A landing puts 1 N on any one of the four feet of our small water robot. Each foot passes through a sheet of metal foam, 1.6 mm thick, that yields at only 0.2 to 0.5 MPa. Design a part to go under the foam and spread that load.

Each foot ends in an ABS peg, 3 mm across the robot and 2.4 mm fore and aft, which reaches 1 mm below the foam. Take the peg's centre as datum. At the rear feet, the middle of the foam lies 11.5 mm outward and 21 mm back. At the front, one heart-shaped sheet serves both feet: from each foot, the middle of its lobe is 15 mm outward and 29 mm forward, and the middle of its whole half 11 mm outward and 16 mm forward. The part is glued to the foam and lies on the water, so keep it thin and light. Twenty a year.

The middles of the rear foam and of the front lobes lie 27 to 29 degrees off the fore-and-aft line, so one shape can serve all four if it may be turned over. I set its axis at 26 degrees.

It is a tapered rib, milled from 1 mm ABS sheet so that it cements to the peg. The eye round the peg has a 3.2 mm radius and the tip a 1 mm radius, 26 mm away. That reaches the middle of the rear foam and most of the way to the middle of a front lobe. The taper follows the bending, which is greatest at the eye.

The water pushes on the whole foam, so I take its 1 N at the foam's middle, 24 mm from the peg at the rear and 19 mm at the front. The rib then sees up to 22 N mm beside the peg. Less the corner reliefs, some 4 mm of width is left there, which gives 33 MPa, about four fifths of the 40 MPa that ABS bears. It holds, with little to spare. The hole is 3.05 × 2.45 mm, and its reliefs let the square peg in.

The model, in CadQuery:

```python
"""Sole. One shape for all four feet; on two of them it is turned over."""

import math
import cadquery as cq


def toward(start, length, angle):
    """The point at a distance from start, at an angle from the first axis to the second."""
    return (start[0] + length * math.cos(math.radians(angle)), start[1] + length * math.sin(math.radians(angle)))


GLUE_GAP = 0.05
RELIEF_D = 1.05  # drilled into the inside corners that take a square mate
SOLE_T, SOLE_L, SOLE_EYE_R, SOLE_TIP_R, SOLE_WAY = 1, 26, 3.2, 1, 26  # a tapered rib under the foam takes a landing to each foot
PEG_W, PEG_L = 3, 2.4  # each foot's peg in its sole

eye = (0, 0)
way = SOLE_WAY - 90
tip = toward(eye, SOLE_L, way)
tangent = math.degrees(math.acos((SOLE_EYE_R - SOLE_TIP_R) / SOLE_L))  # from the rib's way to where its sides touch the circles

sole = (
    cq.Workplane("XY")
    .moveTo(*toward(eye, SOLE_EYE_R, way + tangent))
    .threePointArc(toward(eye, SOLE_EYE_R, way + 180), toward(eye, SOLE_EYE_R, way - tangent))
    .lineTo(*toward(tip, SOLE_TIP_R, way - tangent))
    .threePointArc(toward(tip, SOLE_TIP_R, way), toward(tip, SOLE_TIP_R, way + tangent))
    .close()
    .extrude(SOLE_T)
)

# mortise
sole = (
    sole.faces(">Z")
    .workplane(origin=(0, 0, 0))
    .rect(PEG_W + GLUE_GAP, PEG_L + GLUE_GAP)
    .cutThruAll()
)

# reliefs
sole = (
    sole.faces(">Z")
    .workplane(origin=(0, 0, 0))
    .rect(PEG_W + GLUE_GAP, PEG_L + GLUE_GAP, forConstruction=True)
    .vertices()
    .hole(RELIEF_D)
)

result = sole
```
